A rover's levelling bar swings on a vertical 12.68 mm tube, and this part joins the bar's two clamps to the hub on that tube. With the tube's axis and the hub's top face as datum, the hub is 28 mm across, ends flush with the tube, and has #6-32 threads 9.78 mm ahead of and behind the axis; the clamps stand above, 13.47 mm to either side, each 8 mm wide with #6-32 threads in its underside 13.47 mm ahead and behind, and hold the bar 26.6 mm above the datum. The links push the bar fore and aft with 220 N in all, outdoors in dry air, and 20 parts are needed a year.

Hub and clamps have different screw patterns, and the clamps' screws must enter from below. A flat plate can serve both: 38.1 mm square with 5 mm corners, cut by laser from 5052 aluminium. The clamps' screws lie 19.05 mm from the axis, so their 6.65 mm heads pass the 28 mm hub with 1.7 mm to spare. The hub's screws go in from above, between the clamps. There is no centre hole, so the plate also covers the tube's end.

Thickness follows from bending. The bar's push gives 220 x 26.55 = 5.8 N m at the hub, which puts about 240 N on one hub screw. Between clamps 26.9 mm apart that is 1.6 N m on a strip 15.3 mm wide beside the hole. At 3 mm the stress is 70 MPa. At 1.5 mm it would be 280 MPa, and the plate would yield.

The part in CadQuery (millimetres):

```python
"""Saddle."""

from math import sqrt
import cadquery as cq

CELL = 38.1
HALF = CELL / 2
SMALL_HOLE = 3.7  # passes a #6 screw
CIRCLE_R = 9.78
OUTER = HALF * sqrt(0.5)
SADDLE_T = 3


def square(half):
    return [(x, y) for x in (-half, half) for y in (-half, half)]


SADDLE_HOLES = square(OUTER) + [(0, CIRCLE_R), (0, -CIRCLE_R)]

result = (
    cq.Workplane("XY")
    .box(CELL, CELL, SADDLE_T, centered=(True, True, False))
    .edges("|Z")
    .fillet(5)
    .cut(
        cq.Workplane("XY")
        .pushPoints(SADDLE_HOLES)
        .circle(SMALL_HOLE / 2)
        .extrude(SADDLE_T)
    )
)
```
